The propeller of a model glider has a bigger bore than its motor's shaft. This piece joins the two and keeps the propeller true at 12,000 rpm.

- Motor shaft: 3.17 mm, standing 13 mm out of the motor's end, with a 0.3 mm deep flat centred 7 mm from that end.
- Leave 1 mm between this piece and the motor.
- Propeller: hub 8 mm long, 13 mm across, bore 5.1 mm. Behind it come a 1 mm washer and an M5 locknut up to 6.8 mm high.
- Torque 0.13 N m steady, 0.2 N m peak.
- Thrust pushes the propeller toward the motor.
- It must come off with hand tools.
- 12,000 a year.

Running true matters most, so bore, shoulder and stud are turned about one axis from aluminium bar.

The body is 12 mm across and 16 long. Its 3.2 mm bore is 13 mm deep and takes the 12 mm of shaft that reach it. About 2 mm of solid metal remain between the drill point and the shoulder. An M3 set screw, 6 mm from the end, bears on the shaft's flat, so the torque does not rely on friction there. The wall there is 4.4 mm, enough to bury a 4 mm screw.

The flat shoulder takes the thrust, so the nut only clamps. Its clamp also drives the propeller, by friction: at a coefficient of 0.15 and a mean radius of 4.5 mm, the peak of 0.2 N m needs about 300 N. Tightened by 1 N m beyond its own drag, an M5 nut gives about 1000 N. The 5 mm stud is 18 mm long for a stack of up to 15.8 mm. Its thread covers just the outer 11 mm; the first 7 mm are plain and centre the hub.

The model, in build123d:

```python
"""Prop adapter. z = 0 is the end that faces the motor, 1 mm clear of it; z runs toward the propeller."""

from build123d import *

ADAPTER = 12
ADAPTER_LENGTH = 16
ADAPTER_BORE = 3.2
ADAPTER_DEPTH = 13
GRUB_Z = 6
STUD = 5
STUD_LENGTH = 18


def bore(seat, diameter, depth, start=0.0):
    """A round hole into the work under a screw's seat."""
    return Solid.make_cylinder(diameter / 2, depth - start, seat.offset(-depth))


tip = ADAPTER_LENGTH + STUD_LENGTH
with BuildPart() as adapter:
    with BuildSketch(Plane.XZ):
        Polygon((0, 0), (ADAPTER / 2 - 0.5, 0), (ADAPTER / 2, 0.5), (ADAPTER / 2, ADAPTER_LENGTH), (STUD / 2, ADAPTER_LENGTH), (STUD / 2, tip - 0.6), (STUD / 2 - 0.6, tip), (0, tip), align=None)
    revolve(axis=Axis.Z)
    with BuildSketch(Plane.XZ):
        Polygon((0, 0), (ADAPTER_BORE / 2 + 0.3, 0), (ADAPTER_BORE / 2, 0.3), (ADAPTER_BORE / 2, ADAPTER_DEPTH), (0, ADAPTER_DEPTH + 0.3 * ADAPTER_BORE), align=None)  # takes a 3.17 shaft
    revolve(axis=Axis.Z, mode=Mode.SUBTRACT)
    add(bore(Plane((ADAPTER / 2, 0, GRUB_Z), z_dir=(1, 0, 0)), 3, ADAPTER / 2), mode=Mode.SUBTRACT)  # M3

result = adapter.part
```
